Please design the cover that closes a small worm gearbox and is the second bearing of its bronze wheel.

From the wheel's axis, y points to the worm and z along it. The gearbox block offers a flat seat 2.5 mm from mid-width. Beyond y = 6.6 it steps up, except within 7.95 mm of the axis. A moving bracket passes 4.15 mm from mid-width. The worm, 8 mm across, lies at y = 10.5, and below z = -19.8 the thumb's shell sits on the same seat. The wheel's journal is 12.43 mm across. Two 2 mm pins stand at (4.6, 11.6) and (-2.3, -11.8). A sensor board's two spacers, with 2.47 mm pilots, sit at (2.4, -9.8) and (2.4, -16.6); its wires pass in a 1.6 mm sleeve at (2.4, -13.2). A 2 mm stop pin sweeps from 76 to 136 degrees, from +y, at radius 9.85. In an overload the journal takes about 185 N. The joint is greased but not sealed. Yearly need: 150.

Between seat and bracket there is 1.65 mm, so the plate is 1.5 mm thick and leaves 0.15. A flat outline in 7075-T6 is laser-cut; the holes that locate things are then finished by machining.

The journal hole is machined to 12.5 mm, for 0.07 mm of play. Its 0.3 mm lead-in leaves 1.2 mm of bearing, so 185 N is about 12 MPa. Bare 7075 would gall on the bronze, the more so with grit in an unsealed joint. So the plate is hard anodised after machining, 25 µm thick, with the pin hole, the slot and the spacers' holes plugged to keep their fits. The model below gives the sizes before the coat. Half of the coat grows outward: the journal keeps 0.045 mm of running play, and the bracket 0.125 mm of its 0.15.

Two tight pin holes 24 mm apart would fight each other. One is round at 2 mm and places the plate. The other is a slot of 2.02 by 2.22 mm that points at the first and only stops rotation. It has a lead-in on the side that goes over the pin.

The spacers get 2.5 mm holes and the wires one of 1.6 mm. A notch clears the stop pin. The edge stops at y = 6.4, short of the step, but for a round eye of 7.2 mm radius that keeps a wall round the journal. With the coat on, the eye passes the worm by 0.13 mm, so it can't grow. The plate ends at z = -19.6, 0.19 mm from the shell.

CAD program (CadQuery, mm):

```python
"""Thumb side plate, seen from outside: x is the brief's -y, and y is its z. z = 0 lies on the block's seat, and z points out to the bracket.
Sizes are before hard anodising, 0.025 thick; the pin hole, the slot and the spacers' holes are plugged for it."""

import math
import cadquery as cq

LEAD_IN = 0.3  # chamfer of bores
SLOT_PLAY = 0.1  # the second of two locating pins sits in a slot, and may stray so far each way
CENTRES = 10.5
MOTOR_D = 10  # planetary gearmotor, across
BLOCK_W = 8
PLATE_JOURNAL = 12.5
WHEEL_ROOM_W = 5
BLOCK_BACK, BLOCK_TOP, MOTOR_SEAT = 16, 11, -13
CORNER_R = 1.3
FOOT_FRONT, SIDE_PLATE_END, SIDE_PLATE_BACK, SIDE_PLATE_EYE = -4.5, -19.6, 6.4, 7.2
FOOT_END = -29
SIDE_SCREWS = [(2.4, -9.8), (2.4, -16.6)]
PIN_SLOT_W = 2.02  # a side plate's slot, a slip fit on its second ISO 2338 2 m6 pin
STOP_PLAY = 0.05
SPACER_PILOT = 2.5
PIN_D = 2
THUMB_TILT = 10  # lean of the worm unit inside the shell
THUMB_RANGE = (-51, 9)  # degrees, from open to shut
POST_LEAN = 15
THUMB_STOP_R, DOWEL_EAR = 9.85, 1.8
THUMB_BARREL_R = 8.6
THUMB_DOWELS = [(4.6, 11.6), (-2.3, -11.8)]
WIRE_HOLE, WIRE_HOLE_D = (2.4, -13.2), 1.6  # takes the sensor's wires through the block

THUMB_SHUT = 90 + THUMB_TILT - POST_LEAN - THUMB_RANGE[1]  # where the bracket's stop pin lies in the unit when the thumb is shut
FOOT_BACK = CENTRES - MOTOR_D / 2 - 0.8

thickness = BLOCK_W / 2 - WHEEL_ROOM_W / 2


def polar(r, angle, centre=(0, 0)):
    return centre[0] + r * math.cos(math.radians(angle)), centre[1] + r * math.sin(math.radians(angle))


def nearest(x, y):
    return cq.selectors.NearestToPointSelector((x, y, thickness / 2))


def lever(ra, way, distance, rb):
    """Two circles and the tangents between them."""
    b, lean = polar(distance, way), math.degrees(math.acos((ra - rb) / distance))
    return (
        cq.Workplane("XY")
        .moveTo(*polar(ra, way + lean))
        .threePointArc(polar(ra, way + 180), polar(ra, way - lean))
        .lineTo(*polar(rb, way - lean, b))
        .threePointArc(polar(rb, way, b), polar(rb, way + lean, b))
        .close()
    )


def stop_notch():
    """The thumb's stop pin runs in this notch, and meets its ends."""
    short = math.degrees((CORNER_R - PIN_D / 2 - STOP_PLAY) / THUMB_STOP_R)
    start, end = THUMB_SHUT + short, THUMB_SHUT + THUMB_RANGE[1] - THUMB_RANGE[0] - short
    middle = (start + end) / 2
    inner, outer = THUMB_STOP_R - CORNER_R, THUMB_STOP_R + CORNER_R
    return (
        cq.Workplane("XY")
        .moveTo(*polar(outer, start))
        .threePointArc(polar(outer, middle), polar(outer, end))
        .threePointArc(polar(CORNER_R, end + 90, polar(THUMB_STOP_R, end)), polar(inner, end))
        .threePointArc(polar(inner, middle), polar(inner, start))
        .threePointArc(polar(CORNER_R, start - 90, polar(THUMB_STOP_R, start)), polar(outer, start))
        .close()
    )


# The foot, and the strap behind the worm
face = FOOT_FRONT + 0.1
frame = (
    cq.Workplane("XY")
    .polyline([
        (0, 0), (face, 0), (face, -13), (0.4, FOOT_END), (FOOT_BACK, FOOT_END),
        (FOOT_BACK, MOTOR_SEAT), (BLOCK_BACK, MOTOR_SEAT), (BLOCK_BACK, BLOCK_TOP), (3.8, BLOCK_TOP),
    ])
    .close()
    .extrude(thickness)
    .edges("|Z").edges(nearest(face, -13)).fillet(3)
)

# The barrel round the wheel, and the ear of the first pin
barrel = lever(THUMB_BARREL_R, THUMB_SHUT + THUMB_RANGE[1] - THUMB_RANGE[0] + 12, THUMB_STOP_R - 0.6, 1.5).extrude(thickness)
y, z = THUMB_DOWELS[0]
ear = (
    cq.Workplane("XY")
    .polyline([(y - 2.2, 0), (y - 2.2, z + DOWEL_EAR), (y + 1.4, z + DOWEL_EAR), (y + 5.4, BLOCK_TOP - 1)])
    .close()
    .extrude(thickness)
    .edges("|Z").edges(">Y").fillet(1.5)
)

# The part of the block's outline that the side plate covers
cover = (
    cq.Workplane("XY")
    .moveTo(-15, SIDE_PLATE_END)
    .rect(SIDE_PLATE_BACK + 15, 15 - SIDE_PLATE_END, centered=False)
    .extrude(thickness)
    .union(cq.Workplane("XY").circle(SIDE_PLATE_EYE).extrude(thickness))
)

plate = (
    frame.union(barrel)
    .union(ear)
    .cut(stop_notch().extrude(thickness))
    .edges("|Z").edges(nearest(FOOT_FRONT, -7.3) + nearest(FOOT_BACK, MOTOR_SEAT)).fillet(CORNER_R)
    .intersect(cover)
)

# Diameters and centres: the journal, the first pin, the spacers' pilots and the way of the wires
for d, centres in [
    (PLATE_JOURNAL, [(0, 0)]),
    (PIN_D, THUMB_DOWELS[:1]),
    (SPACER_PILOT, SIDE_SCREWS),
    (WIRE_HOLE_D, [WIRE_HOLE]),
]:
    plate = plate.cut(cq.Workplane("XY").pushPoints(centres).circle(d / 2).extrude(thickness))

# The slot round the second pin lies in line with the first
u, v = THUMB_DOWELS[1]
along = math.degrees(math.atan2(v - z, u - y))
plate = plate.cut(
    cq.Workplane("XY")
    .pushPoints([(u, v)])
    .slot2D(2 * SLOT_PLAY + PIN_SLOT_W, PIN_SLOT_W, along)
    .extrude(thickness)
)

# Lead-ins of the slot and the journal
slot_mouth = cq.selectors.BoxSelector((u - 1.4, v - 1.4, -0.1), (u + 1.4, v + 1.4, 0.1))
journal_mouth = cq.selectors.BoxSelector((-1, -1, -0.1), (1, 1, 0.1))
plate = plate.faces("<Z").edges(slot_mouth + journal_mouth).chamfer(LEAD_IN)

# Seen from the sensor's side
result = plate.mirror("YZ")
```
